The drone's spray tank is a hollow HDPE moulding with a 3 mm wall. At its lowest point is a flat round seat, 45 mm across, with a 30 mm hole. Put a threaded outlet there, for draining and for taking out the suction strainer, which is 20 mm in diameter.

The closure exists: a screw cap, M45 x 3, 17.5 mm deep inside, with a soft rubber disc 5 mm thick, 42 mm outside and 18 mm inside. It is tightened by hand and must not drip. The head of liquid is under half a metre. The contents are water-based pesticides, so no metal and no glue in the joint. 400 a year.

No glue and no metal leaves welding, and that needs the tank's own plastic, so the neck is HDPE. Its round foot lets it be spun onto the seat. The weld covers the whole ring from 30 to 45 mm, and a 3 mm spigot in the hole centres it. A spigot 30 mm across, the same as the hole, would have no play and could jam as it spins. So it is turned to 29.6 mm, which leaves 0.2 mm all round. At 400 a year it is turned and threaded from tube, with no mould.

The 24 mm bore passes the 20 mm strainer with 2 mm all round. The neck stands 18 mm high. With the rubber in place the cap reaches about 13 mm down, so it tightens on the rubber and never on the tank.

Hand torque is small, so the seal is narrow: a bead 1 mm high and 1 mm wide at its crest, next to the bore, presses into the rubber. A flat face 40.2 mm across lies behind it. This plain end, smaller than the thread, guides the cap on before the first turn catches.

The model, in build123d:

```python
"""Sump neck, drawn upside down: its mouth is at z = 0, and its foot meets the tank's seat at z = -18."""

from build123d import *

TANK_WALL = 3
SUMP_D = 45
SUMP_BORE = 24
NECK_H = 18
NECK_SPIGOT = 3
SPIGOT_PLAY = 0.2  # all round in the tank's hole, so that the neck can spin
NECK_LIP, NECK_BEAD = (2.4, 2), 1  # the plain lip's step and height; a narrow bead on it presses into the gasket


def turned(profile, axis=Axis.Z):
    """The solid of a profile of (radius, place along the axis)."""
    with BuildPart() as p:
        with BuildSketch(Plane.XZ):
            Polygon(*(profile if axis == Axis.Z else [(s, r) for r, s in profile]), align=None)
        revolve(axis=axis)
    return p.part


def neck_profile(d, bore):
    """From the bead at the bore to the foot."""
    (step, high), bead = NECK_LIP, bore / 2 + NECK_BEAD
    return [(bead, 0), (bead + NECK_BEAD / 2, -NECK_BEAD), (d / 2 - step, -NECK_BEAD), (d / 2 - step, -high), (d / 2, -high - step / 2), (d / 2, -NECK_H)]


d = SUMP_D
bore = SUMP_BORE

spigot, end = bore / 2 + NECK_SPIGOT - SPIGOT_PLAY, -NECK_H - TANK_WALL

result = turned([*neck_profile(d, bore), (spigot, -NECK_H), (spigot, end), (bore / 2, end), (bore / 2, 0)])
```
